A greenhouse watering carriage runs on two parallel overhead rails, built up in 1 m steps, and this part is one length of rail. Rubber wheels with a groove of 24 mm radius roll on its top: the leading one carries 340 N, the next, 600 mm behind, 140 N. Plates 8 mm thick are welded to its outer side, 880 mm apart along the run, and keepers pass 4 mm below it. Lengths join end to end on a spigot of 26 mm outside diameter, 160 mm long, held by level 6 mm spring pins, 32 mm long, 12 mm either side of the joint. The air is warm and wet with fertiliser. 1,200 are needed a year.

The rail must be stiff over 880 mm, round on top for the grooved wheel, and hollow for the spigot. Standard DN25 pipe, 33.7 mm outside with a 3.2 mm wall, does all three. With the leading wheel at mid-span the other is off the span, and the moment is 340 × 880 / 4 = 75 N m. On a section modulus of 2,140 mm³ that is 35 MPa, low for S235.

The bore of 27.3 mm takes the 26 mm spigot with room left for zinc on both. Each length is sawn to 1,000 mm and gets one 6 mm cross hole 12 mm from each end. Pins that close to the joint keep the two ends level under a wheel. The holes run level through the sides, and a 32 mm pin stays inside the 33.7 mm diameter, so nothing stands in the way of wheel or keeper.

The pipe is galvanised after its plates are welded on, and the open ends let the zinc run through. Some 0.07 mm of zinc a side closes the pin holes to about 5.9 mm, so they are drilled out to 6 mm again before the pins go in.

CAD program (CadQuery, mm):

```python
"""Working rail, drawn standing on one end: Z runs along it. On the track X lies level and Y points up."""

import cadquery as cq

RAIL_D = 33.7
RAIL_WALL = 3.2
WORKING_L = 1000
RAIL_PIN = (6, 32)  # ISO 8752
RAIL_PIN_AT = 12

holes = (
    cq.Workplane("YZ")
    .workplane(offset=-RAIL_D)
    .pushPoints([(0, z) for z in (RAIL_PIN_AT, WORKING_L - RAIL_PIN_AT)])
    .circle(RAIL_PIN[0] / 2)
    .extrude(2 * RAIL_D)
)

result = (
    cq.Workplane("XY")
    .circle(RAIL_D / 2)
    .circle(RAIL_D / 2 - RAIL_WALL)
    .extrude(WORKING_L)
    .cut(holes)
)
```
